- Back half of a delivery robot's body skin; removed often for service.
- Datum: floor and centre axis.
- Foot: on a collar at 342.4 mm.
- Front shell: meets it at the sides, half width 218 mm at the foot, 180 mm from 600 to 640 mm, 188 mm at the top. It has a tongue 1.3 mm thick, 5 mm long, 1.6 mm under the surface.
- Inner frame: M4 nuts 152 mm behind the centre, 96 mm to each side, at 424 and 699 mm.
- Cap: its seam is at 873.5 mm at the sides and rises 8.7 degrees toward the rear.
- It carries an emergency stop (30 mm head) and two push buttons, all M16 and 26 mm deep, near the top, and a 40 mm loudspeaker.
- The skin may reach 215 mm behind the centre.
- Pushes of 50 N.
- 2,000 a year.

Frequent removal asks for few, easily reached screws. Four wells run in from the back to the frame's nuts, with 3 mm floors, so the screws clamp plastic on steel and a straight driver reaches them. The sides need none: grooves take the front shell's tongues, and four ribs a side back them up.

The skin is moulded ABS, 3 mm thick. It leans in by 1.5 degrees from the side seams, and wells and ribs are drafted the same way, so it leaves the mould straight backward.

Buttons need a flat seat, but the skin is curved. A field of 150 x 44 mm is therefore sunk to 180 mm behind the centre, with three 16.2 mm holes 48 mm apart. That leaves finger room beside the 30 mm stop head. The stop stands out of the field, while the flat buttons lie protected in it.

The loudspeaker is bonded to the 2 mm wide end of a round rim, behind a ring of 5 mm holes. The rim is 40 mm across there, like the loudspeaker, so it does not centre it: the two edges are set flush by hand. The plastic enters at the middle of this grille, and the 10 mm centre hole drilled later removes the mark.

CAD program (FreeCAD, mm):

```python
"""Rear shell. Built facing the front, and turned round in the assembly"""

import math
import FreeCAD as App
import Part
from FreeCAD import Vector

PLATE_T = 6.35
DECK_T = 3.04
BRACKET_T = 1.9
WALL = 3
DRAFT, SKIN_DRAFT, PIN_DRAFT = 1, 1.5, 0.55
SLOPE = math.tan(math.radians(DRAFT))
CLEAR = {3: 3.4, 4: 4.5, 5: 5.5, 6: 6.6, 8: 9}  # ISO 273 medium
CASTOR_H = 85
POST_L = 137
WAIST_L = 105
CHASSIS_TOP = CASTOR_H + PLATE_T
DECK_Z = CHASSIS_TOP + POST_L
DECK_TOP = DECK_Z + DECK_T
BODY_DECK_Z = DECK_TOP + WAIST_L
BODY_DECK_TOP = BODY_DECK_Z + DECK_T
BODY_Z = BODY_DECK_TOP + WALL
WAIST, HEAD = (180, 190), (188, 192)
ROWS = [(BODY_Z, 218, 211), (365, 214, 202), (390, 210, 196), (420, 205, 192), (460, 198, 190), (510, 190, 190), (560, 183, 190), (600, *WAIST),
        (620, *WAIST), (640, *WAIST), (690, 181, 190), (740, 184, 191), (790, 187, 192), (830, *HEAD), (870, *HEAD), (910, *HEAD)]
DOOR_EDGE = (157, 152)
SEAM_Z = 873.5
SEAM_TILT = 8.7
LAP_L = 5
LAP_SKIN = 1.45
LAP_RIB_T = 1.5
LAP_RIBS_Z = (420, 540, 660, 780)
BUTTON_PAD, BUTTON_Y, BUTTON_Z, BUTTON_X, BUTTON_HOLE = (150, 44), 180, 864, 48, 16.2
SPEAKER_D, SPEAKER_Y, SPEAKER_Z, GRILLE_CENTRE = 40, 184, 765, 10
UPRIGHT_L = (272, 212)
FLOOR_Z = (BODY_DECK_TOP, BODY_DECK_TOP + UPRIGHT_L[0] + DECK_T)
CRADLE_BACK = 150
REAR_SCREW = (96, 85)
FRONT = Vector(0, -1, 0)
RIGHT = Vector(1, 0, 0)


def peg(point, way, d, length, draft=0.0):
    """A round boss or hole, d across at the point, that widens by the draft along its way."""
    if not draft:
        return Part.makeCylinder(d / 2, length, point, way)
    return Part.makeCone(d / 2, d / 2 + length * math.tan(math.radians(draft)), length, point, way)


def spline(points, start, end):
    """The cubic spline through the points, one unit of parameter apart, with these derivatives at its ends."""
    last = len(points) - 1
    poles = [points[0], points[0] + start * (1 / 3), *points[1:-1], points[-1] - end * (1 / 3), points[-1]]
    for _ in range(60):
        for i in range(1, last):
            before = 1 / 4 if i == 1 else 1 / 6
            after = 1 / 4 if i == last - 1 else 1 / 6
            poles[i + 1] = (points[i] - poles[i] * before - poles[i + 2] * after) * (1 / (1 - before - after))
    curve = Part.BSplineCurve()
    curve.buildFromPolesMultsKnots(poles, [4] + [1] * (last - 1) + [4], [float(k) for k in range(last + 1)], False, 3)
    return curve.toShape()


def front_curve(a, b, inset, z):
    """The front half of a body section, from +x to -x: a superellipse that leans in from its widest line."""
    lean = b * math.tan(math.radians(SKIN_DRAFT))
    v, low, high = DOOR_EDGE[1] / b, 1.5, 8
    for _ in range(40):
        n = (low + high) / 2
        low, high = (n, high) if (DOOR_EDGE[0] / (a - lean * v)) ** n + v**n > 1 else (low, n)

    def point(t):
        r = (abs(math.cos(t)) ** n + math.sin(t) ** n) ** (-1 / n)
        return Vector((a - lean * r * math.sin(t)) * r * math.cos(t), -b * r * math.sin(t), z)

    points = [Vector(a - inset, 0, z)]
    for t in (k * math.pi / 20 for k in range(1, 20)):
        along = (point(t + 1e-4) - point(t - 1e-4)).normalize()
        points.append(point(t) + Vector(along.y, -along.x, 0) * inset)
    points.append(Vector(inset - a, 0, z))
    start, end = [Vector(-lean / b, s, 0) * ((a - inset) * math.pi / 20) for s in (-1, 1)]
    return spline(points, start, end)


def band(z, a, b, outer, inner):
    """The front half of a wall's section; with no inner face, all that lies behind the outer one."""
    first = front_curve(a, b, outer, z)
    right, left = Vector(a - outer, 0, z), Vector(outer - a, 0, z)
    if inner is None:
        back = Part.makePolygon([left, left + Vector(-2, 20, 0), right + Vector(2, 20, 0), right])
        return Part.Wire([first, *back.Edges])
    second = front_curve(a, b, inner, z)
    return Part.Wire([first, Part.makeLine(left, Vector(inner - a, 0, z)), second, Part.makeLine(Vector(a - inner, 0, z), right)])


def skin(outer, inner=None):
    """The front half of the body between two depths under its surface."""
    return Part.makeLoft([band(*row, outer, inner) for row in ROWS], True, False, False, 8)


body = skin(0)
core = skin(2)


def skin_point(start, way):
    """Where a line from inside the body meets the front half."""
    inside = body.common(Part.makeLine(start, start + way * 400))
    return max((v.Point for v in inside.Vertexes), key=lambda p: p.dot(way))


def laps(outer, inner, length):
    """A strip along each side seam, between two depths under the surface; it tapers for that length in y, from 1 before the seam."""
    seam = next(e for e in body.Edges if all(abs(v.Y) < 1e-3 and v.X > 0 for v in e.Vertexes))
    ends = []
    for y, less in ((-math.copysign(1, length), 0), (length, abs(length) * SLOPE)):
        side = seam.translated(Vector(-outer - less, y, 0))
        ends.append(side.extrude(Vector(outer - inner + 2 * less, 0, 0)).OuterWire)
    strip = Part.makeLoft(ends, True, True)
    return [strip, strip.mirror(Vector(0, 0, 0), RIGHT)]


def rectangle(x, y, z, width, height):
    """An upright rectangle at y, centred on x and z."""
    corners = [Vector(x + i * width / 2, y, z + k * height / 2) for i, k in ((1, 1), (-1, 1), (-1, -1), (1, -1))]
    return Part.makePolygon(corners + corners[:1])


def rounded_rectangle(x, y, z, width, height, radius):
    """An upright rectangle at y with round corners, centred on x and z."""
    arcs = []
    for quarter, (i, k) in enumerate(((1, 1), (-1, 1), (-1, -1), (1, -1))):
        centre = Vector(x + i * (width / 2 - radius), y, z + k * (height / 2 - radius))
        angles = [math.radians(90 * quarter + turn) for turn in (0, 45, 90)]
        arcs.append([centre + Vector(math.cos(t), 0, math.sin(t)) * radius for t in angles])
    edges = []
    for quarter in range(4):
        edges.append(Part.Arc(*arcs[quarter]).toShape())
        edges.append(Part.makeLine(arcs[quarter][2], arcs[(quarter + 1) % 4][0]))
    return Part.Wire(edges)


def button_pad(depth):
    """The sunk field round the buttons, at that depth under its surface."""
    width, height, radius = BUTTON_PAD[0] + 1.6 * depth, BUTTON_PAD[1] + 1.6 * depth, 14 + 0.8 * depth
    y = depth - BUTTON_Y
    grow = 20 * math.tan(math.radians(15))
    return Part.makeLoft([rounded_rectangle(0, y, BUTTON_Z, width, height, radius),
                          rounded_rectangle(0, y - 20, BUTTON_Z, width + 2 * grow, height + 2 * grow, radius + grow)], True, True)


REAR_WELLS = [(s * REAR_SCREW[0], CRADLE_BACK + BRACKET_T, z + REAR_SCREW[1]) for z in FLOOR_Z for s in (-1, 1)]

ribs = []  # they back the front shell's tongues
rib_grow = 90 * math.tan(math.radians(PIN_DRAFT))
for z in LAP_RIBS_Z:
    rib_x = skin_point(Vector(0, -1, z), RIGHT).x - 0.5
    for s in (-1, 1):
        rib = Part.makeLoft([rectangle(s * rib_x, 0, z, 10, LAP_RIB_T),
                             rectangle(s * rib_x, -90, z, 10 + 2 * rib_grow, LAP_RIB_T + 2 * rib_grow)], True, True)
        ribs.append(rib.common(core))

part = skin(0, WALL).multiFuse(ribs)
for lap in laps(LAP_SKIN, WALL + 0.3, -LAP_L - 0.5):
    part = part.cut(lap)
above = Part.makeBox(500, 500, 100, Vector(-250, -250, SEAM_Z))
part = part.cut(above.rotated(Vector(0, 0, SEAM_Z), RIGHT, -SEAM_TILT))
part = part.fuse(button_pad(WALL).common(core))
part = part.cut(button_pad(0))
for x, y, z in REAR_WELLS:
    part = part.fuse(peg(Vector(x, -y, z), FRONT, 14.5, 60, DRAFT).common(core))
    part = part.cut(peg(Vector(x, -y - WALL, z), FRONT, 10, 60, DRAFT))
    part = part.cut(peg(Vector(x, 1 - y, z), FRONT, CLEAR[5], 5))
centre = Vector(0, -SPEAKER_Y, SPEAKER_Z)
ring = peg(centre, FRONT, SPEAKER_D, 10, DRAFT).cut(peg(centre, FRONT, SPEAKER_D - 4, 10, -DRAFT))
part = part.fuse(ring.common(core))

holes = [peg(Vector(x, -170, BUTTON_Z), FRONT, BUTTON_HOLE, 30) for x in (-BUTTON_X, 0, BUTTON_X)]
holes.append(peg(Vector(0, -170, SPEAKER_Z), FRONT, GRILLE_CENTRE, 30))
for k in range(8):
    t = k * math.pi / 4
    holes.append(peg(Vector(11.5 * math.cos(t), -170, SPEAKER_Z + 11.5 * math.sin(t)), FRONT, 5, 30))
for hole in holes:
    part = part.cut(hole)

result = part.removeSplitter()
Part.show(result)
```
